A slide changes the colour channel of a microscope by moving four filter cubes 102 mm along x. Origin: middle of the cube row, on the slide's top face.

- Cubes stand on a tray at x = ±17 and ±51; light leaves downward through 16 mm openings. Users draw the tray out toward -x. An M3 shoulder screw at (74, 0) and an M4 thumb screw at (-82, 30) hold it.
- LED bar, 136 x 12.7, centred at y = -26.85, with M3 screws from above at x = ±34.
- Below, at one height: guide block with M3 threads on a 20 mm square round (0, -55), and drive nut with M3 threads at (0, -77) and (0, -97).
- At the -x end of travel a home sensor at y = -55, its axis 1.85 mm below the top face, needs metal 0.5 mm from its face, which is then at x = -18.5.
- M6 shipping screw at (-84, -28); cable mount, 13 mm square, at (0, -116).

Tray and cubes weigh 6 N. Yearly need: 400.

Everything here mounts on two parallel planes, so a flat plate will do: 6.35 mm 6061-T6, laser-cut, drilled and tapped. It is anodised black because the image light passes through it.

The main field, 172 x 57 mm, carries tray and LED bar, with a 16 mm hole under each cube. A lug at the -x end reaches out to the thumb screw.

An arm 36 mm wide runs back over guide block and nut to the cable mount. Its edge at x = -18 is also the sensor's target, so no separate flag is needed. The arm is weakest at the first row of guide screws, where 29.2 mm of width remains. Tray and cubes load it with 6 N x 45 mm = 270 N mm; over 196 mm³ that is 1.4 MPa.

The threads for stud, thumb screw, LED bar and shipping screw go right through the plate. The M6 one gets six turns, and the shipping screw passes on through it into the base.

With the four light openings alone, the plate couldn't be screwed to anything, so it has eleven more holes, all right through. Six are 3.4 mm clearance holes: at (±10, -45) and (±10, -65) for the guide block, and at (0, -77) and (0, -97) for the nut. Five are tapped: M3 at (±34, -26.85) and (74, 0), M4 at (-82, 30) and M6 at (-84, -28). The program draws these five at their tapping drills, 2.5, 3.3 and 5 mm.

CAD program (CadQuery, mm):

```python
"""Cube slide. Here z = 0 is the underside; the top face, the brief's datum, is at z = 6.35."""

import cadquery as cq

PLATE = 6.35
SCREW_X = -32
SLIDE_ARM = 18
IMAGER_Y = -26
CUBE_L = 40
CUBE_PITCH = 34
CUBES_X = [CUBE_PITCH * (k - 1.5) for k in range(4)]
SLIDE_Y = IMAGER_Y - 55
TRAY_SCREW = (-82, 30)
SLIDE_ENDS = (-92, 80)
TRAY_STUD = (74, 0)
SHIPPING_SCREW = (-84, -28)
LED_SCREWS = [(x, -26.85) for x in (-CUBE_PITCH, CUBE_PITCH)]
GUIDE_Y = SLIDE_Y - IMAGER_Y
BLOCK_SCREWS = [(x, GUIDE_Y + y) for x in (-10, 10) for y in (-10, 10)]
NUT_SCREWS = [(0, GUIDE_Y + SCREW_X + y) for y in (-10, 10)]


def rect(x0, x1, y0, y1, r):
    return (
        cq.Workplane("XY")
        .box(x1 - x0, y1 - y0, PLATE, centered=False)
        .edges("|Z")
        .fillet(r)
        .translate((x0, y0, 0))
    )


result = (
    rect(*SLIDE_ENDS, -36, CUBE_L / 2 + 1, 2)
    .union(rect(SLIDE_ENDS[0], TRAY_SCREW[0] + 10, 0, TRAY_SCREW[1] + 8, 2))
    .union(rect(-SLIDE_ARM, SLIDE_ARM, SLIDE_Y + SCREW_X - 37 - IMAGER_Y, 0, 3))
    .pushPoints([(x, 0) for x in CUBES_X])
    .circle(16 / 2)
    .cutBlind(PLATE)
    # Clearance holes for the M3 screws into guide block and nut
    .pushPoints(BLOCK_SCREWS + NUT_SCREWS)
    .circle(3.4 / 2)
    .cutBlind(PLATE)
    # Tapping drills: M3, M4 and M6, each tapped right through
    .pushPoints(LED_SCREWS + [TRAY_STUD])
    .circle(2.5 / 2)
    .cutBlind(PLATE)
    .pushPoints([TRAY_SCREW])
    .circle(3.3 / 2)
    .cutBlind(PLATE)
    .pushPoints([SHIPPING_SCREW])
    .circle(5 / 2)
    .cutBlind(PLATE)
)
```
